- Covers the top and outboard side of a survey boat's starboard carrying grip, and holds the green side light's lens.
- Datum: x outboard, y forward along the grip, z up from the grip's seats.
- Finished surface, flush with the grip: top at z 30 in the middle, falling 6 mm towards y ±115; side bowed, x 36 in the middle, 27 at y −102, 24 at y 109.
- Lens: an oval 82 × 19 mm, glued in, centred at (31, 0, 30) and facing 50° outboard from straight up.
- Lamp board below: 12 × 70 mm at x 22, z 14. Keep clear of it.
- Grip underneath: 2.55 mm below the finished surface at the top, side and ends. It has a slot for a rib, 3.4 × 116.4 mm, centred at x 10, y 0, with its floor at z 14.8. The grip keeps its own surface below z 11.3, and inboard of x 5.8 from y −66 to 69, slanting to x −4.5 at y −79 and 82.
- Four 2.9 mm tapping screws into the grip: down at (0, ±87), inboard at y ±55, z 17.
- The hand lifts on the grip itself; the cover takes only the thumb.
- Spray and sun. 120 a year.

A curved skin with a tilted oval hole would need a costly mould for 120 pieces a year. Sintered nylon powder needs none, and the surface is sealed afterwards.

The skin is 2.5 mm thick and follows the grip's outer form. The lens opening is 0.3 mm larger than the lens all round, as a glue gap. A gap of 0.1 mm would be too little: sintered nylon strays by 0.3%, and by 0.3 mm at least, so the opening could come out smaller than the lens. The opening takes away most of the corner and leaves a strip only about 10 mm wide along the top, just where the thumb presses. Flat, that strip has a stiffness of 10 × 2.5³ / 12 = 13 mm⁴. A rib 3 mm thick and 116 mm long hangs under it at x 10, inboard of the lamp board, and reaches 12.5 mm below the skin. Alone it has 3 × 12.5³ / 12 = 490 mm⁴.

The screws pass 3.6 mm holes, and their heads sit in 6.5 mm recesses. The two on top stand 174 mm apart, over which sintered nylon can stray by 0.5 mm. Holes of 3.2 mm would allow only 0.3 mm, and the screws might not meet their holes in the grip; these allow 0.7 mm.

The skin also wraps the grip's two ends. Over the 207 mm between them sintered nylon can stray by 0.6 mm. End walls of 2.5 mm would leave only 0.05 mm of play at each end, and the cover might not go on. They are thinned from the inside to 2 mm, which leaves 0.55 mm at each end.

CAD program (CadQuery, mm):

```python
"""Starboard cover."""

import math
import cadquery as cq


def tan(degrees):
    return math.tan(math.radians(degrees))


HANDLE_YAW = 8.3
HANDLE_HALF = 106
HANDLE_CROWN = 30
HANDLE_SKIN = 2.5
END_WALL = 2  # thinner than the skin, so that the cover passes over the grip's ends
HANDLE_TOP_SCREWS, HANDLE_SIDE_SCREWS = [(0, -87), (0, 87)], [-55, 55]
COVER_EDGE = 11.5
RIB, RIB_AT = (3, 116, 13), (10, 0, 15)  # stiffens the cover beside the lens
LENS = (9.5, 41)


def handle_skin(grow=0):
    """The grip's outer form, or one that is longer at each end."""
    end = lambda x, way: (x, way * (HANDLE_HALF + grow) + x * tan(HANDLE_YAW))  # the ends lie square to the keel
    outline = (
        cq.Workplane("XY")
        .moveTo(*end(27, -1))
        .lineTo(*end(-9, -1))
        .lineTo(-9, -73)
        .lineTo(-1, -63)
        .threePointArc((1.5, 0), (-1, 66))
        .lineTo(-9, 76)
        .lineTo(*end(-9, 1))
        .lineTo(*end(24, 1))
        .threePointArc((36, 0), end(27, -1))
        .close()
    )
    plan = cq.Sketch().face(outline.val()).vertices().fillet(7)
    crown = (
        cq.Workplane("YZ")
        .moveTo(115, HANDLE_CROWN - 6)
        .threePointArc((0, HANDLE_CROWN), (-115, HANDLE_CROWN - 6))
        .lineTo(-115, 0)
        .lineTo(115, 0)
        .close()
        .extrude(50, both=True)
    )
    return (
        cq.Workplane("XY")
        .placeSketch(plan)
        .extrude(HANDLE_CROWN + 2)
        .intersect(crown)
        .faces(">Z")
        .edges()
        .fillet(4.5)
    )


def handle_top(y):
    return HANDLE_CROWN - 6 * (y / 115) ** 2


def cover_zone():
    """The cover takes the top and the outboard side; a strip of the body shows inboard."""
    return (
        cq.Workplane("XY", origin=(0, 0, COVER_EDGE))
        .polyline([(-4.3, -120), (50, -120), (50, 120), (-4.3, 120), (-4.3, 82), (6, 69), (6, -66), (-4.3, -79)])
        .close()
        .extrude(30)
        .edges("|Z")
        .edges(cq.selectors.BoxSelector((-10, -100, 0), (10, 100, 50)))
        .fillet(8)
    )


def lens_zone(grow):
    return (
        cq.Workplane("XY")
        .ellipse(LENS[0] + grow, LENS[1] + grow)
        .extrude(16, both=True)
        .rotate((0, 0, 0), (0, 1, 0), 50)
        .translate((31, 0, HANDLE_CROWN))
    )


def handle_screws():
    """Where the cover's four screws bear."""
    return [*(cq.Location((x, y, handle_top(y) - 0.8)) for x, y in HANDLE_TOP_SCREWS),
            *(cq.Location((32.3, y, 17), (0, 90, 0)) for y in HANDLE_SIDE_SCREWS)]


def handle_shell():
    hollow = handle_skin(HANDLE_SKIN - END_WALL).solids().val().shell([], -HANDLE_SKIN)
    inner = min(hollow.Shells(), key=lambda shell: shell.Area())
    return handle_skin().cut(cq.Workplane(obj=cq.Solid.makeSolid(inner)))


def make_starboard_cover():
    cover = (
        handle_shell()
        .intersect(cover_zone())
        .cut(lens_zone(0.3))  # the glue gap
        .union(cq.Workplane("XY", origin=RIB_AT).box(*RIB, centered=(True, True, False)))
    )
    screw = (
        cq.Workplane("XY")
        .circle(1.8)
        .extrude(5, both=True)
        .union(cq.Workplane("XY").circle(3.25).extrude(5))
    )
    for place in handle_screws():
        cover = cover.cut(cq.Workplane(obj=screw.val().moved(place)))
    return cover


result = make_starboard_cover()
```
